We need a closure for the back of a grease-filled gearbox that also carries the rear bearing of the output shaft. Take the seating face as datum, positive into the box. The housing offers a 58 H7 bore, 8 mm deep with a 0.8 mm lead-in, and outside the datum a recess 72 mm across and 7 mm deep, which nothing may stand out of. Four M3 threads lie on a 65 mm circle at 45 degrees to the housing's flats. The bearing is 28 mm outside and 8 wide, from -0.5 to 7.5; behind it goes a shim of about 0.5 mm, chosen at assembly, with 0.05 mm of end play. At peak the bearing pushes outward with 330 N and sideways with about 760 N. The closure must come out again without levers against the housing. 3,000 a year.

The bearing must run true to the housing's bore, so one piece has both spigot and bearing seat. I die cast it in A380 with 0.5 mm of stock, then turn rim, spigot and seat.

The plate is 4 mm thick: with M3 cap heads of 3 mm it just fills the 7 mm recess. A 36 mm hub reaches 5 mm out from the seating face, which leaves at least 3.1 mm of closed metal behind the bearing. Four ribs, 3 mm thick, run from the hub toward the screws and carry the bearing's push to them.

An O-ring of 2 mm cord lies in a groove 54.9 mm across its floor. The gap to the bore is (58 - 54.9)/2 = 1.55 mm, so the cord is squeezed by 22 per cent. Two M3 threaded holes on the screw circle have no hole behind them in the housing; two of the cover's own screws, turned in there, press it out.

CAD program (FreeCAD, mm):

```python
"""Gear cover."""

import math
import FreeCAD as App
import Part
from FreeCAD import Vector

M3_CLEAR = 3.4
LEAD_IN = 0.5
COVER_BEARING = (12, 28, 8, 17.1)         # 6001
MOUNT_PCD = 65
COVER_Z = -21.5
SPIGOT_D = 58
SPIGOT_L = 7.5
COVER_SCREWS = [45, 135, 225, 315]                            # on the mounting circle
COVER_D, COVER_T, COVER_HUB_D, COVER_HUB_H = 71.4, 4, 36, 5
COVER_BEARING_Z, SHIM_T, END_PLAY = -22, 0.5, 0.05
RING_GROOVE_D = 54.9
RING_GROOVE_W = 2.65
RING_Z = 3.5
COVER_FLOOR = COVER_BEARING_Z - COVER_Z - SHIM_T - END_PLAY
SPIGOT_PLAY, DIE_STOCK = 0.04, 0.5
JACK_HOLES = [0, 180]                     # M3: two of the cover's screws press it out


def polar(r, degrees):
    return (r * math.cos(math.radians(degrees)), r * math.sin(math.radians(degrees)))


def turned(*points, rounds=()):
    """A solid of revolution about z from its half section (r, z); rounds: (index of a corner, radius)."""
    corners = [Vector(r, 0, z) for r, z in points]
    radii = dict(rounds)
    edges = []
    last = corners[-1]                    # the first and the last corner stay sharp
    for i, corner in enumerate(corners):
        if i in radii:
            radius = radii[i]
            back = (corners[i - 1] - corner).normalize()
            ahead = (corners[i + 1] - corner).normalize()
            half = back.getAngle(ahead) / 2
            start = corner + back * (radius / math.tan(half))
            end = corner + ahead * (radius / math.tan(half))
            middle = corner + (back + ahead).normalize() * (radius / math.sin(half) - radius)
            edges.append(Part.LineSegment(last, start).toShape())
            edges.append(Part.Arc(start, middle, end).toShape())
            last = end
        else:
            edges.append(Part.LineSegment(last, corner).toShape())
            last = corner
    return Part.Face(Part.Wire(edges)).revolve(Vector(0, 0, 0), Vector(0, 0, 1), 360)


def seat(d, depth, lead_in=LEAD_IN):
    """A bore with a lead-in that goes down from z = 0."""
    return turned((0, 0), (d / 2 + lead_in, 0), (d / 2, -lead_in), (d / 2, -depth), (0, -depth))


def cover_casting():
    """The gear cover as it leaves the die. Its seating face is z = 0."""
    rim, spigot, bore = COVER_D / 2 + DIE_STOCK, SPIGOT_D / 2 + DIE_STOCK, COVER_BEARING[1] / 2 - DIE_STOCK
    floor, top, hub = COVER_FLOOR, SPIGOT_L + DIE_STOCK, COVER_HUB_D / 2
    inside = SPIGOT_D / 2 - 4.5
    casting = turned((0, -COVER_HUB_H), (hub, -COVER_HUB_H), (hub + 0.1, -COVER_T), (rim - 0.15, -COVER_T), (rim, DIE_STOCK), (spigot + 0.25, DIE_STOCK), (spigot, top),
                     (inside, top), (inside - 0.5, -0.5), (hub + 0.2, -0.5), (hub - 0.3, top), (bore + 0.15, top), (bore - 0.25, floor + DIE_STOCK),
                     (10.5, floor + DIE_STOCK), (10.4, floor - 0.8), (0, floor - 0.8), rounds=[(5, 0.7), (8, 1.2), (9, 1.2), (12, 0.7), (14, 0.7)])

    # a rib toward each screw
    rib_top = SPIGOT_L - 2
    draft = (SPIGOT_L - 1) * math.tan(math.radians(3))
    section = Part.makePolygon([Vector(hub - 1, -1.5, -1), Vector(hub - 1, 1.5, -1),
                                Vector(hub - 1, 1.5 - draft, rib_top), Vector(hub - 1, -1.5 + draft, rib_top),
                                Vector(hub - 1, -1.5, -1)])
    rib = Part.Face(section).extrude(Vector(inside - hub + 2, 0, 0))
    casting = casting.fuse([rib.rotated(Vector(0, 0, 0), Vector(0, 0, 1), a) for a in COVER_SCREWS]).removeSplitter()

    # where the ribs meet the floor and the walls, but not the long edges of their tops
    edges = []
    for e in casting.Edges:
        x, y, z = e.CenterOfMass
        r = math.hypot(x, y)
        at_rib = abs(abs(x) - abs(y)) < 3 and hub - 0.5 < r < inside + 0.1 and -0.6 < z < SPIGOT_L
        if at_rib and (z < rib_top - 0.5 or not hub + 1 < r < inside - 1):
            edges.append(e)
    return casting.makeFillet(0.8, edges)


rim, spigot, groove = COVER_D / 2, (SPIGOT_D - SPIGOT_PLAY) / 2, RING_GROOVE_D / 2
a, b = RING_Z - RING_GROOVE_W / 2, RING_Z + RING_GROOVE_W / 2
cover = cover_casting()
cover = cover.cut(turned((rim, -10), (rim + 5, -10), (rim + 5, 15), (0, 15), (0, SPIGOT_L), (spigot - LEAD_IN, SPIGOT_L), (spigot, SPIGOT_L - LEAD_IN), (spigot, b),
                         (groove, b), (groove, a), (spigot, a), (spigot, 0), (rim, 0)))
cover = cover.cut(seat(COVER_BEARING[1], SPIGOT_L - COVER_FLOOR).translated(Vector(0, 0, SPIGOT_L)))
for angles, d in ((COVER_SCREWS, M3_CLEAR), (JACK_HOLES, 3)):
    for angle in angles:
        x, y = polar(MOUNT_PCD / 2, angle)
        cover = cover.cut(Part.makeCylinder(d / 2, 4 * COVER_T, Vector(x, y, -2 * COVER_T)))

result = cover.removeSplitter()
Part.show(result)
```
